- Holds the nozzle, shaft and thread reels of a cleaning pen while a frame moves 10 mm past it.
- Positions: rearward from the pen's nose, retracted; offsets from the axis.
- Shell: guides 13.7 mm apart on four sides. The unit slides 35 mm forward, and 0.5 mm past that to latch, into a funnel. A window, 12 by 4 mm and centred at 75, shows the first reel.
- Nozzle: flange 9.5 wide, 11 high, 1.2 thick, front face at 42.8; flats of 7.4 ahead of it. 5 N sideways acts 79 mm ahead.
- Shaft: 3.2 mm neck at 43.9 to 45.3; 7.6 mm drum; 5.6 mm journal from 57.7.
- Frame: plate 5.5 mm off the axis; collar 3 mm long with its stop ribs, from 55.2 at rest; click finger 1.6 mm high, which must drop at 65. Its rack and cheeks, 2 mm high, and its button arm, 0.9 mm, must pass the spring's seat. Two hooks, at 109 to 112 and 2.3 mm off the axis, hold it to the carrier.
- Reels, 2.6 mm bores: radius 4.3 at 75, offset 1.1, needing drag; radius 5.4 at 86.5, needing a back-stop. Used thread must pass the first reel untouched.
- Gear: 18 teeth, module 0.5, 2.5 mm bore, above the second reel on the same axle; the frame's rack drives it.
- Return spring: 7 mm outside, seated at 96, 6.8 N.
- 300,000 yearly.

Nozzle, shaft, reels and gear must drop in from one side, so the carrier is an open acetal box, 13.4 mm wide and 12.7 mm high, with a 1 mm floor and 1.1 mm sides. Cross walls carry the shaft in seats that flare toward the opening, and also stop the frame's collar at each end of the stroke.

The nozzle's side load is 5 x 79 = about 400 Nmm at the flange. A T-slot takes it between the front wall and two lips 1.3 mm thick. The slot is 9.4 mm wide, a 0.1 mm press. The lips' outsides follow the shell's funnel, so they can enter it.

Two drafted axles, 2.4 mm at the foot, carry the reels. Beside each, a pawl arm 0.8 mm thick stands over an opening in the floor: one drags, the other stops reverse turning. A 1 mm divider keeps the used thread off the first reel. A shelf carries the click's cam and anvil, and a cross-shaped post centres the spring.

The model, in build123d:

```python
"""Carrier."""

from math import cos, radians, sin, tan
from build123d import *

PLAY = 0.2
DRAFT = 0.5
LEAD_IN = 0.3
SLIT = 1  # frees a spring arm
STROKE, EXTENSION = 10, 35
OVERRUN = 0.5  # slides this far past the extension, so that the pen's lock button always latches
SHELL_L = 128
NOSE_BORE = 7.5
BORE_CHAMFER = 1.2
BORE_END = 7.5
BORE_STEP = 12.6
NOSE_LAND = 2
WINDOW_X, WINDOW_L, WINDOW_W = 75, 12, 4
UNIT_W, FLOOR, SIDE, WALL, FRONT_T, COLLAR_T = 13.4, 1, 1.1, 1.2, 2.2, 3
FLOOR_Y = UNIT_W / 2 - FLOOR
PLATE_Y = WALL - UNIT_W / 2  # inner face of the frame's plate
ROOM_W, ROOM_H = UNIT_W - 2 * SIDE, FLOOR_Y - PLATE_Y - PLAY
FRONT_X = BORE_END + OVERRUN + EXTENSION
DRUM_X = FRONT_X + FRONT_T
COLLAR_X = DRUM_X + STROKE
PARTITION_X = COLLAR_X + COLLAR_T
FLANGE_W = 9.4
FLANGE_T = 1.2
FLANGE_CORNER = 1.5
LIP_T, LIP_GAP, LIP_BACK = 1.3, 7.5, 0.5
THRUST_X = DRUM_X - WALL
FLANGE_X = THRUST_X - FLANGE_T
LIP_X = FLANGE_X - LIP_T
LIP_FUNNEL = (FRONT_X + LIP_BACK - BORE_END + NOSE_LAND, NOSE_BORE, FRONT_X + LIP_BACK, BORE_STEP, BORE_CHAMFER)  # the shell's, set back
SUPPLY_X, SUPPLY_Z, TAKE_UP_X, SEAT_X = WINDOW_X, 1.1, 86.5, 96
AXLE_D, AXLE_L, DIVIDER_X, DIVIDER_Z, DIVIDER_T = 2.4, 10.5, (68, 76.8), -3.9, 1
RAIL_END, RAIL_Y = 112.5, (-6, -2.5)
DETENT_T, DETENT_H, DETENT_ANGLE = 0.8, 1.5, 17
POST_W, CARRIER_POST_L = 5.4, 13
DROP_X = 65
FINGER_H = 1.6
CAM = [(0, 3.25), (1.2, 3.25), (2.7, 3.6), (3.5, 4.2), (3.5, 4.4), (1.1, 4.4), (0, 3.75)]
ANVIL_X, ANVIL_Z, SHELF_X, SHELF_Z = -1, 4.6, (-2.2, 3.6), 3.1
SHELF_Y = PLATE_Y + FINGER_H + PLAY
ARM_ROOT_H = 0.9
RIB_H = 2
JOURNAL_D = 5.6
NECK_D = 3.2
SUPPLY_R = 4.3
TAKE_UP_R = 5.4
TOOTH_H = 0.4
MODULE = 0.5
GEAR_TEETH = 18
PITCH_R = MODULE * GEAR_TEETH / 2
REELS = ((SUPPLY_X, SUPPLY_Z, SUPPLY_R), (TAKE_UP_X, 0, TAKE_UP_R))
UP = (Align.CENTER, Align.CENTER, Align.MIN)


def at_x(x):
    """Sketch plane across the pen: (y, z), extruding rearward."""
    return Plane.YZ.offset(x)


def at_y(y):
    """Sketch plane along the pen: (x, z), extruding toward the carrier's open side."""
    return Plane.XZ.offset(-y)


def polar(r, angle):
    return r * cos(radians(angle)), r * sin(radians(angle))


def slope(angle):
    return tan(radians(angle))


def span(u0, u1, v0, v1):
    """Corners of a rectangle between limits."""
    return [(u0, v0), (u1, v0), (u1, v1), (u0, v1)]


def octagon(width, corner):
    a, b = width / 2, width / 2 - corner
    return [(a, -b), (a, b), (b, a), (-b, a), (-a, b), (-a, -b), (-b, -a), (b, -a)]


def make_funnel(x_round, d, x_flat, width, corner):
    """Eight facets that run from a circle to a chamfered square."""
    with BuildLine(at_x(x_round)) as circle:
        for side in range(0, 360, 90):
            CenterArc((0, 0), d / 2, side - 30, 60)
            CenterArc((0, 0), d / 2, side + 30, 30)
    with BuildLine(at_x(x_flat)) as square:
        Polyline(octagon(width, corner), close=True)
    return Solid.make_loft([circle.wire(), square.wire()], ruled=True)


def make_post(x, length):
    """A cross of two ribs that centres the return spring"""
    with BuildPart() as post:
        with BuildSketch(at_x(x)):
            Rectangle(POST_W, WALL)
            Rectangle(WALL, POST_W)
        extrude(amount=length)
    return post.part


def make_upright(outline, height):
    """A drafted wall or pin that stands on the carrier's floor, with a lead-in round its top."""
    with BuildPart() as upright:
        with BuildSketch(at_y(FLOOR_Y)):
            add(outline)
        extrude(amount=height - 2 * LEAD_IN, taper=DRAFT)
        extrude(upright.faces().sort_by(Axis.Y)[0], amount=2 * LEAD_IN, taper=25)
    return upright.part


def make_flange(width, corner):
    """The slot for the nozzle's flange: a slight wedge from the carrier's floor up to the frame's plate. The slot's corners brace the lips."""
    with BuildPart() as flange:
        with BuildSketch(at_y(FLOOR_Y)):
            Polygon(span(FLANGE_X, THRUST_X, -width / 2, width / 2), align=None)
        extrude(amount=ROOM_H, taper=-DRAFT)
        chamfer(flange.edges().filter_by(Axis.X).group_by(Axis.Y)[-1], corner)
    return flange.part


def make_lips():
    """Two lips hold the nozzle's flange against the thrust wall. They follow the shell's funnel, which they enter when extended."""
    funnel = make_funnel(*LIP_FUNNEL)
    with BuildPart() as lips:
        with BuildSketch(at_y(UNIT_W / 2)):
            Polygon(span(LIP_X, THRUST_X, LIP_GAP / 2, UNIT_W / 2), align=None)
            mirror(about=Plane.XZ)
        extrude(amount=FLOOR + ROOM_H, taper=DRAFT)
        add(funnel, mode=Mode.INTERSECT)
    return lips.part


def make_shelf_opening():
    """The room from the floor up to the click's shelf."""
    with BuildPart() as opening:
        with BuildSketch(at_y(UNIT_W / 2)):
            with Locations((DROP_X, 0)):
                Polygon(span(SHELF_X[0] - PLAY, SHELF_X[1] + PLAY, SHELF_Z - PLAY, ROOM_W / 2 + PLAY), align=None)
        extrude(amount=UNIT_W / 2 - SHELF_Y - WALL, taper=DRAFT)
    return opening.part


half, room = UNIT_W / 2, ROOM_W / 2
post, opening = make_post(SEAT_X - PLAY, CARRIER_POST_L + PLAY), make_shelf_opening()
lips, slot = make_lips(), make_flange(FLANGE_W, FLANGE_CORNER)
walls = [make_upright(Pos(x + t / 2, 0) * Rectangle(t, UNIT_W - SIDE), ROOM_H) for x, t in ((FRONT_X, FRONT_T), (PARTITION_X, WALL), (SEAT_X - WALL, WALL))]
axles = [make_upright(Pos(x, z) * Circle(AXLE_D / 2), AXLE_L) for x, z, _ in REELS]
with BuildPart() as carrier:
    # side walls, which run on as two rails for the frame's hooks
    with BuildSketch(at_y(FLOOR_Y)):
        Polygon(span(FRONT_X, RAIL_END, room, half), align=None)
        mirror(about=Plane.XZ)
    extrude(amount=FLOOR_Y - RAIL_Y[0], taper=DRAFT)
    with BuildSketch(at_y(FLOOR_Y)):
        Polygon(span(SEAT_X, SHELL_L, -UNIT_W, UNIT_W), align=None)
    extrude(amount=FLOOR_Y - RAIL_Y[1], mode=Mode.SUBTRACT)
    # floor and three cross walls
    with BuildSketch(at_x(FRONT_X)):
        Polygon((FLOOR_Y, -half), (half, FLOOR - half), (half, half - FLOOR), (FLOOR_Y, half), align=None)
    extrude(amount=SEAT_X - FRONT_X)
    add([*walls, lips, post])
    add(slot, mode=Mode.SUBTRACT)
    # the frame's rack, cheeks and button arm pass the last wall
    with BuildSketch(at_x(SEAT_X - WALL)):
        Polygon(span(-half, PLATE_Y + RIB_H + PLAY, PITCH_R - MODULE - PLAY, room + PLAY / 2), align=None)
        Polygon(span(-half, PLATE_Y + ARM_ROOT_H + PLAY, 0, room), align=None)
        mirror(about=Plane.XZ)
    extrude(amount=WALL, mode=Mode.SUBTRACT)
    # flared seats for the shaft's neck and journal
    for start, end, d in ((THRUST_X, DRUM_X, NECK_D + PLAY), (PARTITION_X, PARTITION_X + WALL, JOURNAL_D + PLAY)):
        with BuildSketch(at_x(start)):
            Circle(d / 2)
            Polygon((0, d / 2), (-half, d / 2 + SLIT / 2), (-half, -d / 2 - SLIT / 2), (0, -d / 2), align=None)
        extrude(amount=end - start, mode=Mode.SUBTRACT)
    # sight opening over the supply reel
    with BuildSketch(Plane((WINDOW_X, 0, room - PLAY))):
        SlotOverall(WINDOW_L, WINDOW_W)
    extrude(amount=half, mode=Mode.SUBTRACT)
    # two pawl arms over openings in the floor: one drags on the supply reel, the other stops the take-up reel running back
    for x, z, r in REELS:
        nose, inner, foot = polar(r - TOOTH_H, DETENT_ANGLE), r + PLAY / 2, -room - z
        outer = inner + DETENT_T
        top = outer * slope(DETENT_ANGLE)
        with BuildSketch(at_y(half)):
            with Locations((x, z)):
                Polygon(span(nose[0] - SLIT, outer + SLIT, foot, top + SLIT), align=None)
        extrude(amount=FLOOR, mode=Mode.SUBTRACT)
        with BuildSketch(at_y(FLOOR_Y)):
            with Locations((x, z)):
                Polygon((inner, foot - PLAY), (outer, foot - PLAY), (outer, top), nose, (inner, 0), align=None)
        extrude(amount=DETENT_H)
        with Locations(Location((x, FLOOR_Y - DETENT_H + TOOTH_H, z), (90, 0, 0))):  # the reel pushes the nose aside as it goes in
            Cone(r - TOOTH_H - PLAY / 2, r, TOOTH_H, align=UP, mode=Mode.SUBTRACT)
    add(axles)
    # a wall from floor to frame, behind which the used thread passes the supply reel
    with BuildSketch(at_y(FLOOR_Y)):
        SlotCenterPoint((sum(DIVIDER_X) / 2, DIVIDER_Z), (DIVIDER_X[1], DIVIDER_Z), DIVIDER_T)
    extrude(amount=ROOM_H, taper=DRAFT)
    # the click's cam and anvil, on a shelf over an opening in the floor
    add(opening, mode=Mode.SUBTRACT)
    with BuildSketch(at_y(SHELF_Y)):
        with Locations((DROP_X, 0)):
            Polygon(span(*SHELF_X, SHELF_Z, room + PLAY), align=None)
    extrude(amount=-WALL)
    with BuildSketch(at_y(SHELF_Y)):
        with Locations((DROP_X, 0)):
            Polygon(CAM, align=None)
            Polygon(span(SHELF_X[0], ANVIL_X, ANVIL_Z, room + PLAY), align=None)
    extrude(amount=FINGER_H)

result = carrier.part
```
